Four posts hold a robot's upper shelf 20 mm above its main plate. The requirements for one post are:

- Each end meets a 3.5 mm ABS plate, at the inner end of a slot 3.3 mm wide and 7.3 mm long.
- The flat land round the slot is 5.6 mm wide. Beyond it the plate is recessed.
- An M2.5 x 8 screw passes through each plate into the post and is tightened to 0.1 N m.
- The shelf carries 5 N, and buyers take it off often.
- The post must be easy to hold while the screw is turned.

Yearly need: 40,000.

Screws that come out often call for metal threads, and brass C360 cuts and taps quickly. Hexagon bar needs no work on its sides and gives fingers or a spanner a hold. It is sawn, faced to 20 mm, then drilled and tapped from each end.

The bar is 4.7 mm across flats and 5.4 mm across corners, so it stays on the 5.6 mm land. Tightening to 0.1 N m pulls with about 0.1 / (0.2 x 0.0025) = 200 N. The end bears on about 8 mm² round the slot, or 25 MPa, which ABS can take.

After the plate, 4.5 mm of screw remains. The thread is 6 mm deep and the drilling 7.5 mm, so the screw never bottoms. Nearly 4 mm of solid brass stays between the two holes. Chamfers of 0.15 mm take the sharp corners off the ends.

The part in CadQuery (millimetres):

```python
"""Standoff."""

import math
import cadquery as cq

STANDOFF_L, STANDOFF_AF, STANDOFF_CHAMFER = 20, 4.7, 0.15
STANDOFF_M = 2.5
STANDOFF_DRILL = 2.05
STANDOFF_THREAD, STANDOFF_HOLE = 6, 7.5  # depths

corner = STANDOFF_AF / math.sqrt(3)
face = corner - STANDOFF_CHAMFER
point = STANDOFF_DRILL / 2 / math.tan(math.radians(59))
bore = [(0, 0), (STANDOFF_M / 2, 0), (STANDOFF_M / 2, STANDOFF_THREAD), (STANDOFF_DRILL / 2, STANDOFF_THREAD),
        (STANDOFF_DRILL / 2, STANDOFF_HOLE), (0, STANDOFF_HOLE + point)]

standoff = cq.Workplane("XY").polygon(6, 2 * corner).extrude(STANDOFF_L)
for z, way in ((0, 1), (STANDOFF_L, -1)):
    chamfer = (
        cq.Workplane("XZ")
        .polyline([(face, z), (face + 2 * STANDOFF_CHAMFER, z), (face + 2 * STANDOFF_CHAMFER, z + way * 2 * STANDOFF_CHAMFER)])
        .close()
        .revolve(360, (0, 0), (0, 1))
    )
    hole = (
        cq.Workplane("XZ")
        .polyline([(r, z + way * depth) for r, depth in bore])
        .close()
        .revolve(360, (0, 0), (0, 1))
    )
    standoff = standoff.cut(chamfer).cut(hole)

result = standoff
```
